Hollow motor shaft for a robot arm's joint. Distances are from its front end.

| From – to, mm | Neighbour |
|---|---|
| 0 – 13 | reducer's wave generator, bore 17 with flats 16 apart, a press fit |
| 14 – 17 | lip seal for 17 mm |
| 17.5 – 22.5 and 45.5 – 50.5 | ball bearings 17 x 26 x 5 |
| 24.5 – 42.5 | magnet ring, bore 19 |
| 53.5 – 55.5 | brake disc, a sliding fit on the same diameter and flats |
| 66 – 68.2 | encoder ring, bore 17 with the same flats; its lip stops on the shaft's end |

A 12 mm cable tube runs right through and turns slowly. At the rear it is guided by a plain bush, 14 mm outside and 6 mm long. Just ahead of the shaft's front end, a lip seal in the generator runs on the tube and keeps the grease out of the bore.

The shaft turns at up to 3,600 rpm and passes 0.93 Nm at peak. The generator also pushes along the axis, both ways. Grease on one side of the seal, electronics on the other. 300 a year.

Torque hardly matters here: 0.93 Nm on a 17 x 13 mm tube gives under 2 MPa. Fits and wear decide. I turn the shaft from drawn C45 tube, harden the seal's track, grind the journals and blacken the rest.

The journals are 17.01 mm, a light press for the bearings' inner rings and the seat for the generator, whose press fit takes the thrust. Between the bearings a collar of 19 mm carries the magnet ring. Its ends, 23 mm apart, are the bearings' shoulders.

Flats 16 mm apart are milled over the first 13 mm for the generator, and from 51.5 mm to the rear end for brake disc and encoder ring. They take 0.5 mm off each side, so 1.5 mm of wall remains.

The bore of 13 mm leaves the cable tube 0.5 mm all round. The last 6 mm are opened to 14 mm for the bush. There the wall under the flats is down to 1 mm, so the bush may only be a light press.

CAD program (CadQuery, mm):

```python
"""Large rotor shaft. Its front end lies at z = 26.5, and z runs toward its rear end."""

import cadquery as cq

SIDES = (-1, 1)

GEAR_Z = 8
SHAFT_D = 17
SHAFT_BORE = 13
SHAFT_FLATS = 16
SHAFT_COLLAR = 19
JOURNAL = SHAFT_D + 0.01
TUBE_BUSH_D = 14
TUBE_BUSH_L = 6
BRAKE_FLANGE = 3
RING_GAP = 0.7
RING_LIP = 0.6

# The sizes of one joint. z = 0 is the joint's output end.
gear_l = 32
wave_z = 26.5
stator_l = 20
post_l = 15
gear_end = GEAR_Z + gear_l
stator_z = gear_end + 10
motor_end = stator_z + stator_l + 2
brake_z = motor_end + 6
reader_z = brake_z + BRAKE_FLANGE + post_l
shaft_end = reader_z - RING_GAP - RING_LIP

front, rear = wave_z, shaft_end
collar_z = gear_end + 9

collar = (
    cq.Workplane("XY", origin=(0, 0, collar_z))
    .circle(SHAFT_COLLAR / 2)
    .extrude(motor_end - collar_z)
    .edges("%CIRCLE")
    .chamfer(0.3)
)

part = (
    cq.Workplane("XY", origin=(0, 0, front))
    .circle(JOURNAL / 2)
    .extrude(rear - front)
    .edges("%CIRCLE")
    .chamfer(0.3)
    .union(collar)
    .faces(">Z")
    .workplane()
    .cboreHole(SHAFT_BORE, TUBE_BUSH_D, TUBE_BUSH_L)
)

for z0, z1 in ((front, front + 13), (brake_z, rear)):
    flats = (
        cq.Workplane("XY", origin=(0, 0, z0))
        .pushPoints([(0, s * (SHAFT_FLATS / 2 + SHAFT_D) / 2) for s in SIDES])
        .rect(JOURNAL, SHAFT_D - SHAFT_FLATS / 2)
        .extrude(z1 - z0)
    )
    part = part.cut(flats)

result = part
```
